The shield of a coaxial vacuum feedthrough has to float electrically from the chamber. This part carries it inside a thin metal sleeve that is welded to the wall.

Interfaces, in mm from the jack's mouth:
- Shield: Kovar tube, outside Ø9.65. Its wall is only 0.325 thick from 9.4 to 15, and the joint belongs there. Two lugs near the mouth span 11.
- Jack free length: nothing round the shield ahead of 10.52.
- Sleeve: Kovar, bore 15.5, from 15 to 23. Its rear edge is welded, and the weld's heat needs 4 of distance.

Duty:
- Both joints vacuum-tight, through bakes at 450 °C.
- 500 V DC from shield to sleeve, with 2 or more of surface path.
- 445 N of cable pull along the axis, and 1 bar.

We need 2,000 a year.

Alumina insulates, bears the bakes and can be metallised for brazing. A short ring suits dry pressing, provided nothing is undercut along the axis; bore and outside are then ground as sealing faces.

The ring is 7 mm long, from 11 to 18, which leaves 5 mm to the weld. It seals on the shield over the first 4 mm, where the wall can give. Behind that the bore opens to Ø11, so the shield's joint ends where the sleeve's begins and the two never pull on the same section. The step also holds a ring of filler, as does the 0.5 mm chamfer outside.

The bore is 9.8, or 0.075 mm a side over the shield, because the metal grows into this gap in the furnace. The outside, 15.4, needs only 0.05 mm a side. Surface paths exceed 4 mm at both ends. The ring must go on from the rear, as the lugs don't pass its bore.

CAD program (CadQuery, mm):

```python
"""Outer insulator. Ring that floats the shield; its front, the air side, is at z = 0, 11 behind the jack's mouth. Stock lies on the faces that are ground."""

import cadquery as cq

BRAZE_PLAY = 0.1  # on the diameter, for metallising and silver-copper braze
EDGE = 0.1  # edge break and lead-in
SHELL_D = 9.65
ROOT_R = 0.4  # inside corners of the ceramics
FILLER_CHAMFER = 0.5  # holds a ring of braze wire
SLEEVE_BORE = 15.5
SLEEVE_AT = 15
RING_D, RING_AT = SLEEVE_BORE - BRAZE_PLAY, 11
RING_L = 7
RING_PLAY = 0.15  # wider than the other braze gaps, since the shell grows into it in the furnace
RING_BORE = SHELL_D + RING_PLAY
RELIEF_D = 11  # keeps the shell's seal ahead of the sleeve's
BARE_L = SLEEVE_AT - RING_AT


def rim(part, d, z):
    """The circular edge of diameter d at height z."""
    return [e for e in part.edges("%CIRCLE").vals()
            if abs(2 * e.radius() - d) < 0.001 and abs(e.Center().z - z) < 0.001]


stock = 0

outside, bore = RING_D + 2 * stock, RING_BORE - 2 * stock
ring = (
    cq.Workplane("XY")
    .circle(outside / 2)
    .extrude(RING_L)
    .faces(">Z")
    .workplane()
    .cboreHole(bore, RELIEF_D, RING_L - BARE_L)
)
ring = ring.newObject(rim(ring, RELIEF_D, BARE_L)).fillet(ROOT_R)
ring = ring.newObject(rim(ring, outside, RING_L)).chamfer(FILLER_CHAMFER + stock)
ring = ring.newObject(
    rim(ring, outside, 0) + rim(ring, bore, 0) + rim(ring, bore, BARE_L)
).chamfer(EDGE + stock)

result = ring
```
